- A foot presses here to release a cart's folding handle.
- It sits on a round steel bar, 12.7 mm across, that runs across the cart and swings down about 10 mm. Datum: the bar's axis and mid-length.
- Two flat arms carry the bar. Their inner faces are 262.5 mm to either side of the middle, and the part lies between them.
- Near each end a spring wire passes under the bar. At 15 mm ahead of the axis, the wire's top is 2 mm below axis height.
- Load: a shoe pressing with 200 N anywhere along the bar, which itself carries the bending.
- It must have no sharp corners at the shoe. Dusty floors, wet soles.
- Quantity: one.

A shoe on a bare 12.7 mm bar finds only a narrow line, so the job is width. A channel 30 mm wide, folded from 0.91 mm DC01, gives a flat top, and its two legs stiffen the overhanging edges.

The channel lies legs down with its back on the bar. It is 8 mm high, so the legs end 0.7 mm below the bar's axis. That stays above the spring wires, whose tops are 2 mm below it.

The length is 524 mm, which leaves 0.5 mm to the arm at each end. The legs' free corners are rounded to 3 mm for the shoe's sake.

Laser cutting and two bends make it without a tool. Thin low-carbon sheet takes short stitch welds to the bar, and the two are zinc plated together.

CAD program (build123d, mm):

```python
"""Tread. Drawn on its back; it is welded over the foot bar, legs down.

The origin is the middle of the back's outer face, which then lies 7.26 mm above the bar's axis.
"""

from build123d import *

BEND_R = 1.5  # inside radius of all thin sheet
HANDLE_X = 284
BRACKET_T = 1.9
BRACKET_IN = 33
LATCH_T = 2.66
LATCH_PLAY = 0.4
TREAD_W, TREAD_H, TREAD_T, CORNER_R = 30, 8, 0.91, 3
BRACKET_W = BRACKET_IN + 2 * BRACKET_T
LATCH_X = HANDLE_X - BRACKET_W / 2 - LATCH_PLAY - LATCH_T
TREAD_L = 2 * LATCH_X - 1


def folded(plane, middle_line, t, radius, length):
    """Bent sheet of one section, drawn by its middle line and run out to both sides of the plane."""
    with BuildSketch(plane) as section:
        with BuildLine():
            FilletPolyline(*middle_line, radius=radius + t / 2)
        trace(line_width=t)
    extrude(section.sketch, length / 2, both=True)


def channel_line(w, h, t):
    """Middle line of a channel w x h outside, its back on 0 and its legs up."""
    return [(t / 2 - w / 2, h), (t / 2 - w / 2, t / 2), (w / 2 - t / 2, t / 2), (w / 2 - t / 2, h)]


with BuildPart() as tread:
    folded(Plane.YZ, channel_line(TREAD_W, TREAD_H, TREAD_T), TREAD_T, BEND_R, TREAD_L)
    fillet(tread.edges().filter_by(Axis.Y).group_by(Axis.Z)[-1], CORNER_R)

result = tread.part
```
